This shaft sits in the hub drive of a rover's wheel. It carries the motor's rotor and the brake's disc, and turns a sun gear. Positions run along the axis from the motor-side face of the first bearing.

- Two ball bearings 15 × 28 × 7: one from -7 to 0, one from 32 to 39. The housing ends at 40.
- Rotor cup, pressed on: bore 17, from 2 to 12. It must be located endwise.
- Brake disc, sliding: bore 17, from 17 to 30.
- Cup and disc both have keyways for one bought parallel key, 5 × 5 × 25.
- Sun gear: its teeth begin beyond -8. It has a shank 8 across and 10 long, and a tang 4 wide, 11 long and 3.5 deep.
- Torque 4.2 N m peak, at up to 3,750 rpm.
- Eight a year.

Everything on this shaft is concentric, so I turn it from bar: 17 mm in the middle and 15 mm at both bearing seats. A collar 19 mm across and 2 mm wide stands between the first bearing and the rotor cup and locates both. The shoulder at the other end stops 0.3 mm short of its bearing, so the shaft is not squeezed between the two.

One milled keyway, 3 mm deep, runs from 4.5 to 29.5 and serves cup and disc together.

The sun gear's shank is centred in a reamed 8 mm bore, and its tang is driven by a 4 mm slot across the end. Along the slot's sides, 2 mm off centre, the bore's edge is 3.46 mm out and the tang ends at 5.5 mm, so each half of the tang bears on 2.04 × 3.5 mm. At 4.2 N m that is 4.2 / (2 × 0.00448) = 470 N, or 66 MPa, on a small edge that reverses with every change of direction. That is why I use 42CrMo4. The bore ends 1.4 mm before the keyway starts.

The model, in OpenSCAD:

```openscad
// Drive shaft. The brief's 0 lies at z = -46, and its positions run toward -z.

$fn = 96;
eps = 0.01;

LEAD_IN = 0.5;
COVER_FACE = -78;
WEB_Z = -46;
GEAR_Z = -38;
SUN_SHANK = 8;
SUN_SHANK_L = 10;
SUN_TANG = 4;
ROTOR_SEAT = 15;
ROTOR_SHAFT = 17;
ROTOR_COLLAR = 19;
CUP_Z = -48;
KEY_W = 5;
KEY_L = 25;
KEY_Z = -63;
KEY_SEAT = 3;
DRIVE_SHAFT = [
    [0, COVER_FACE - 6.7],
    [ROTOR_SEAT, COVER_FACE - 6.7, LEAD_IN],
    [ROTOR_SEAT, COVER_FACE + 0.3],
    [ROTOR_SHAFT, COVER_FACE + 0.3, 0.3],
    [ROTOR_SHAFT, CUP_Z],
    [ROTOR_COLLAR, CUP_Z],
    [ROTOR_COLLAR, WEB_Z],
    [ROTOR_SEAT, WEB_Z],
    [ROTOR_SEAT, GEAR_Z, LEAD_IN],
    [0, GEAR_Z]
];

// An outline of diameters as [radius, z] points, with its chamfers cut.
function bevelled(outline) =
    let (n = len(outline), corners = [for (c = outline) [c[0] / 2, c[1]]])
    [for (k = [0 : n - 1])
        let (c = outline[k], here = corners[k])
        each len(c) > 2
            ? [for (other = [corners[(k + n - 1) % n], corners[(k + 1) % n]])
                here + (other - here) / norm(other - here) * c[2]]
            : [here]];

module turned(outline) {
    rotate_extrude()
        polygon(bevelled(outline));
}

module stepped(d, depth, core, beyond) {
    translate([0, 0, -depth])
        cylinder(d = d, h = depth + eps);
    translate([0, 0, -depth - beyond])
        cylinder(d = core, h = beyond + eps);
}

module reamed(d, depth) {
    stepped(d, depth, d - 0.2, 0.6);
}

module make_key() {
    translate([ROTOR_SHAFT / 2 - KEY_SEAT, 0, KEY_Z])
        rotate([90, 0, 90])
            linear_extrude(KEY_W)
                hull()
                    for (s = [-1, 1])
                        translate([0, s * (KEY_L - KEY_W) / 2])
                            circle(d = KEY_W);
}

difference() {
    turned(DRIVE_SHAFT);
    make_key();
    translate([0, 0, GEAR_Z])
        reamed(SUN_SHANK, SUN_SHANK_L + 0.5);
    // the slot for the sun gear's tang
    translate([-ROTOR_SEAT / 2 - eps, -SUN_TANG / 2, GEAR_Z - SUN_TANG])
        cube([ROTOR_SEAT + 2 * eps, SUN_TANG, SUN_TANG + eps]);
}
```
